We need the lower half of the dry box in an underwater robot, 20,000 a year, tight at 3 m depth; in mm, x runs from the robot's middle, y rearward, z up from the ground. At z 140 it meets a cover of wall outline 170 x 163 (y -141 to 22, corners R28) on a 3 mm cord, with 16 M3 screws 7.5 outside that outline; it stands on supports at z 135.5, screwed at (±104, -115) and (±105, 0). Pins of 3 mm place it: two on the cover, at (92.5, -79) and (-92.5, -40), and one on the chassis, which carries the supports, at (104, -105); fore and aft, the chassis holds it by the bearing housings, which lie in saddles. It holds a battery 134 x 68 x 40 at y -22, a circuit board 140 x 58 at y -93, z 119, an upright light board 110 wide at y -130, and on each side a 37 mm gear motor whose bearing housing plugs in at y -41.5, z 100 with a 47 mm spigot and a flange at x ±94, while a roof below keeps it above z 107 ahead of y -102 and above z 89 at y -84, and a wall keeps it behind y -68 lower down. The battery's strap is screwed at (±75.5, -22), 8 above the floor inside, and the circuit board at (±64, -116), (±64, -84) and (0, -84). In each port the motor hangs on a plate 46 across and 1.9 thick, with a 5 mm notch at its rear, and four 3.5 mm screws on a 62 mm circle, at 45° to the level, hold the housing.

The roof under the front, and the battery that lies under the gear motors behind it, give a stepped floor: z 108 in front, under the board, and z 30 at the back. Such a shape with bosses, ports and ribs is an injection moulding, in PC-ABS for toughness. Two slides form the ports.

Walls are 3.5 mm. At 3 m the deep floor, about 160 x 80 mm inside, sees 0.61 x 0.03 x 80² / 3.5² = 10 MPa. The rear wall, about 160 x 105 mm, is the larger panel and sees 0.49 x 0.03 x 105² / 3.5² = 13 MPa, about a quarter of the 50 MPa or so at which PC-ABS yields. Inside corners of the walls have 1.5 mm radii.

The flange is 4.5 mm thick and reaches 12 mm out. Its groove is 2.25 mm deep, which squeezes the 3 mm cord by a quarter, and the 4 mm holes outside it take inserts, so the cover can be reopened. Cover and base may shrink differently, so one hole for the cover's pins is round and the other a slot 1.6 mm longer; the hole for the chassis' pin is 1.2 mm longer in y, as the saddles place the box that way. Thick rings round the ports carry the bearing housings, and ribs keep the battery from sliding fore and aft; its strap holds it sideways and down.

The model, in build123d:

```python
"""Box base."""

import math
from functools import cache
from build123d import *

SIDES = (-1, 1)  # the right and the left side; the robot's front is at -y
SUB = Mode.SUBTRACT
PILOT = {2.9: 2.3, 3.5: 2.8, 4.2: 3.3}  # cored holes for thread-forming screws
CLEAR = {2.9: 3.3, 3: 3.4, 3.5: 4, 4: 4.5, 4.2: 4.7}
AXLE_Y, AXLE_Z = 93, 82
MODULE, RING_TEETH, PINION_TEETH = 2, 62, 14
GEAR_CENTRES = MODULE * (RING_TEETH - PINION_TEETH) / 2
MOTOR_ANGLE = 22
MOTOR_Y, MOTOR_Z = (c + GEAR_CENTRES * f(math.radians(MOTOR_ANGLE)) for c, f in ((-AXLE_Y, math.cos), (AXLE_Z, math.sin)))
PORT_END = 94
PORT_D = 47
PORT_SCREW_R = 31
GEARBOX_D = 37
GEARBOX_OFF = 7
PLATE_T, MOTOR_PLATE_D, PLATE_KEY = 1.9, 46, 5
BOX_X, BOX_FRONT, BOX_REAR, BOX_R, BOX_WALL = 85, -141, 22, 28, 3.5
RIM_Z, FLANGE_T, FLANGE_W, RIM_SCREW_OUT = 140, 4.5, 12, 7.5
BOX_FLOOR = [(-101, 108), (-66, 78), (-65, 30)]
BOX_EARS = ((104, -115), (105, 0))
BOX_PIN, COVER_PINS, PIN_D = (104, -105), ((92.5, -79), (-92.5, -40)), 3  # they place the box on the chassis and the cover on the box
BOX_CORNER_R = 1.5
PIN_SLOT = 1.6
GASKET_IN = -0.4
BATTERY_AT = -22
BATTERY = (134, 68, 40)
CLAMP_SCREW_X = 75.5
BOARD_AT = (0, -93, 119)
BOARD_HOLES = ((-64, -23), (64, -23), (-64, 9), (64, 9), (0, 9))
LIGHT_Y = -130
LIGHT_Z = 146
LIGHT_BOARD = (110, 25.5, 1.6)
LIGHT_POST_X = 49


def slope(degrees):
    return math.tan(math.radians(degrees))


def polar(r, degrees):
    return r * math.cos(math.radians(degrees)), r * math.sin(math.radians(degrees))


def both(places):
    """Places on the left and their twins on the right."""
    return [(s * x, y) for x, y in places for s in (SIDES if x else (1,))]


def outline(items, z=0, plane=Plane.XY):
    """A closed wire. A point is a corner, a list of three points an arc, a longer list a spline."""
    runs = [[plane.from_local_coords((*p, z)) for p in (item if isinstance(item, list) else [item])] for item in items]
    edges = []
    for run, following in zip(runs, runs[1:] + runs[:1]):
        if len(run) > 1:
            edges.append(Edge.make_three_point_arc(*run) if len(run) == 3 else Edge.make_spline(run))
        if (run[-1] - following[0]).length > 1e-6:
            edges.append(Edge.make_line(run[-1], following[0]))
    return Wire(edges)


def inset(items, by):
    """The same outline, moved inward."""
    flat = [p for item in items for p in (item if isinstance(item, list) else [item])]
    ring = [p for k, p in enumerate(flat) if math.dist(p, flat[k - 1]) > 1e-6]
    turn = math.copysign(1, sum(a[0] * b[1] - a[1] * b[0] for a, b in zip(ring, ring[1:] + ring[:1])))
    moved = {}
    for a, p, b in zip(ring[-1:] + ring, ring, ring[1:] + ring[:1]):
        m, n = (Vector(u[1] - v[1], v[0] - u[0]).normalized() * turn for u, v in ((a, p), (p, b)))
        moved[p] = tuple(Vector(p) + (m + n) * (by / (1 + m.dot(n))))[:2]
    return [[moved[p] for p in item] if isinstance(item, list) else moved[item] for item in items]


def eased(points, r):
    """A polygon with its corners rounded."""
    items = []
    for a, p, b in zip(points[-1:] + points, points, points[1:] + points[:1]):
        u, v = ((Vector(q) - Vector(p)).normalized() for q in (a, b))
        half = math.acos(u.dot(v)) / 2
        items.append([tuple(Vector(p) + w)[:2] for w in (u * (r / math.tan(half)), (u + v).normalized() * (r / math.sin(half) - r), v * (r / math.tan(half)))])
    return items


def rectangle(x0, x1, y0, y1, r=0):
    corners = [(x0, y0), (x1, y0), (x1, y1), (x0, y1)]
    return eased(corners, r) if r else corners


def lofted(low, z0, high, z1, plane=Plane.XY):
    return Solid.make_loft([outline(low, z0, plane), outline(high, z1, plane)], True)


def prism(items, z0, z1, draft=0, plane=Plane.XY):
    """An outline drawn at z0 and extruded to z1, narrowing by the draft."""
    if draft:
        return lofted(items, z0, inset(items, abs(z1 - z0) * slope(draft)), z1, plane)
    return Solid.extrude(Face(outline(items, z0, plane)), plane.z_dir * (z1 - z0))


def across(profile, x0, x1, draft=0):
    """A (y, z) profile extruded along x."""
    return prism(profile, x0, x1, draft, Plane.YZ)


def block(x0, x1, y0, y1, z0, z1, r=0, draft=0):
    """A block with round corners, drawn at z0 and narrowing toward z1 by the draft."""
    (x0, x1), (y0, y1), d = sorted((x0, x1)), sorted((y0, y1)), abs(z1 - z0) * slope(draft)
    if not draft:
        return prism(rectangle(x0, x1, y0, y1, r), z0, z1)
    return lofted(rectangle(x0, x1, y0, y1, r), z0, rectangle(x0 + d, x1 - d, y0 + d, y1 - d, r and max(r - d, 0.3)), z1)


def turned(profile, at=(0, 0), plane=Plane.XY):
    """An (r, z) profile revolved about the plane's z at a place."""
    solid = Solid.revolve(Face(outline(profile, 0, Plane.XZ)), 360, Axis.Z)
    return solid.moved(plane.location * Pos(*at))


def post(d, z0, z1, at=(0, 0), draft=0, plane=Plane.XY):
    """A round boss or hole, d across at z0 and narrowing toward z1 by the draft."""
    return turned([(0, z0), (d / 2, z0), (d / 2 - abs(z1 - z0) * slope(draft), z1), (0, z1)], at, plane)


def blended(solid, r, where):
    """The solid with those edges rounded whose box lies there."""
    return solid.fillet(r, [e for e in solid.edges() if where(e.bounding_box())])


def round_roots(piece, r, where=lambda box: True):
    """Rounds the corners in which the last feature meets the piece."""
    fillet([e for e in piece.edges(Select.NEW) if where(e.bounding_box())], r)


def pilot(screw, mouth, floor, at=(0, 0), plane=Plane.XY):
    """The hole for a thread-forming screw, with its lead-in."""
    r, way = PILOT[screw] / 2, math.copysign(1, floor - mouth)
    return turned([(0, mouth), (r + 0.4, mouth), (r, mouth + 0.5 * way), (r - abs(floor - mouth) * slope(0.55), floor), (0, floor)], at, plane)


def slotted(d, longer, z0, z1, at, toward, draft=0):
    """A hole that is so much longer toward another place."""
    r, x = d / 2, longer / 2
    slot = prism([[(x, -r), (x + r, 0), (x, r)], [(-x, r), (-x - r, 0), (-x, -r)]], z0, z1, draft)
    return slot.moved(Location(at, math.degrees(math.atan2(toward[1] - at[1], toward[0] - at[0]))))


def mirrored(solids):
    return [s for solid in solids for s in (solid, solid.mirror(Plane.YZ))]


def side_plane(side, y=0, z=0, angle=0):
    """Its z runs outward on that side, its x lies at that angle from +y toward +z."""
    return Plane((0, y, z), (0, *polar(1, angle)), (side, 0, 0))


PORT_SCREWS = [(GEARBOX_OFF + x, y) for x, y in (polar(PORT_SCREW_R, 45 + 90 * k) for k in range(4))]


def box_block(out, z0, z1, draft=0):
    return block(-BOX_X - out, BOX_X + out, BOX_FRONT - out, BOX_REAR + out, z0, z1, BOX_R + out, draft)


def rim_screws():
    x, y0, y1, mid = BOX_X + RIM_SCREW_OUT, BOX_FRONT - RIM_SCREW_OUT, BOX_REAR + RIM_SCREW_OUT, (BOX_FRONT + BOX_REAR) / 2
    a, b = polar(BOX_R + RIM_SCREW_OUT, 45)
    return both([(0, y0), (0, y1), (42, y0), (42, y1), (BOX_X - BOX_R + a, BOX_FRONT + BOX_R - b), (BOX_X - BOX_R + a, BOX_REAR - BOX_R + b), (x, mid - 39), (x, mid), (x, mid + 39)])


def box_tub(depth=0):
    """The base's body or its room. The slides leave the outer side faces without draft."""
    (y0, z0), (y1, z1), (y2, z2) = BOX_FLOOR
    under = across(inset([(-160, z0), *BOX_FLOOR, (40, z2), (40, 160), (-160, 160)], depth), -120, 120)
    if depth:
        return (box_block(-depth, RIM_Z + 1, 20, 0.55) & under).solid()
    d = (RIM_Z - 20) * slope(0.55)
    return (lofted(rectangle(-BOX_X, BOX_X, BOX_FRONT, BOX_REAR, BOX_R), RIM_Z, rectangle(-BOX_X, BOX_X, BOX_FRONT + d, BOX_REAR - d, BOX_R - d), 20) & under).solid()


def port_bores():
    """What the left slide hollows out."""
    plane, r = side_plane(1, MOTOR_Y, MOTOR_Z), PORT_D / 2
    bore = turned([(0, BOX_X - 6), (GEARBOX_D / 2 + 0.4, BOX_X - 6), (GEARBOX_D / 2 + 0.6, BOX_X), (r - 0.05, BOX_X), (r + 0.02, PORT_END - 2.9), (r + 1.5, PORT_END - 2.9), (r + 1.5, PORT_END - 0.4), (r + 1.9, PORT_END), (r + 1.9, PORT_END + 1), (0, PORT_END + 1)], (GEARBOX_OFF, 0), plane)
    key = post(PLATE_KEY - 0.4, BOX_X - 0.1, BOX_X + PLATE_T - 0.2, (GEARBOX_OFF + MOTOR_PLATE_D / 2 - 1, 0), plane=plane)
    return [bore - key, *[pilot(3.5, PORT_END, BOX_X - 0.6, at, plane) for at in PORT_SCREWS]]


@cache
def make_box_base():
    under, plane = RIM_Z - FLANGE_T, side_plane(1, MOTOR_Y, MOTOR_Z)
    deep, shallow = BOX_FLOOR[2][1] + BOX_WALL, BOX_FLOOR[0][1] + BOX_WALL
    within = box_tub(BOX_WALL / 2)
    with BuildPart() as base:
        add(blended(box_tub(), BOX_CORNER_R, lambda box: box.size.X > BOX_X and BOX_FLOOR[2][1] + 1 < box.min.Z < under and box.min.Y > BOX_FRONT + BOX_R))
        add(box_block(FLANGE_W, RIM_Z, under, 1))
        round_roots(base, BOX_CORNER_R, lambda box: box.max.Z < RIM_Z - 1)
        add([block(0, x + math.copysign(5.5, x), y - 5.5, y + 5.5, RIM_Z, under, 5, 1) for x, y in both(BOX_EARS)] + [block(0, BOX_PIN[0] + 5.5, BOX_EARS[0][1] - 5.5, BOX_PIN[1] + 5.5, RIM_Z, under, 5, 1)])
        add(mirrored([post(PORT_D + 8.4, PORT_END, BOX_X - 8, (GEARBOX_OFF, 0), -0.6, plane)]))
        add(mirrored([post(7.6, PORT_END, BOX_X - 8, at, -0.6, plane) for at in PORT_SCREWS]))
        add(blended(box_tub(BOX_WALL), BOX_CORNER_R, lambda box: box.max.Z < shallow + 1), mode=SUB)
        add(box_block(GASKET_IN + 2.1, RIM_Z - 2.25, RIM_Z + 1) - box_block(GASKET_IN - 2.1 + 0.3, RIM_Z - 3, RIM_Z + 2), mode=SUB)
        board = [((BOARD_AT[0] + x, BOARD_AT[1] + y), BOARD_AT[2]) for x, y in BOARD_HOLES]
        clamp = [(at, deep + 8) for at in both([(CLAMP_SCREW_X, BATTERY_AT)])]
        add([post(6.2, z, 30, at, -0.6) & within for at, z in board + clamp])
        cradle = [block(x - 1, x + 1, BATTERY_AT + s * (BATTERY[1] / 2 + 0.6), BATTERY_AT + s * 48, deep + 22, 30, draft=-0.6) for x in (-45, 45) for s in SIDES]
        stands = mirrored([block(LIGHT_POST_X - 1.1, LIGHT_POST_X + 1.1, LIGHT_Y - 4.5, LIGHT_Y + 6.1, LIGHT_Z + 22, shallow - 1, draft=-0.55)])
        add([rib & within for rib in cradle] + stands)
        add(block(-60, 60, LIGHT_Y - 0.05, LIGHT_Y + LIGHT_BOARD[2] + 0.05, LIGHT_Z + 4, LIGHT_Z + 23, draft=-0.55), mode=SUB)
        add([pilot(2.9, z, z - 8 if z < shallow or y < BOX_FLOOR[0][0] else z - 18, (x, y)) for (x, y), z in board + clamp], mode=SUB)
        add([post(4, under - 1, RIM_Z + 1, at) for at in rim_screws()] + [post(CLEAR[4.2], under - 1, RIM_Z + 1, at) for at in both(BOX_EARS)], mode=SUB)
        x, y, r = *BOX_PIN, PIN_D / 2 + 0.05
        add([block(x - r, x + r, y - r - 0.6, y + r + 0.6, under - 0.1, RIM_Z + 1, r - 0.1, -0.55), post(2 * r, under - 0.1, RIM_Z + 1, COVER_PINS[0], -0.55),
             slotted(2 * r, PIN_SLOT, under - 0.1, RIM_Z + 1, *COVER_PINS[::-1], -0.55)], mode=SUB)
        add(mirrored(port_bores()), mode=SUB)
    return base.part


result = make_box_base()
```
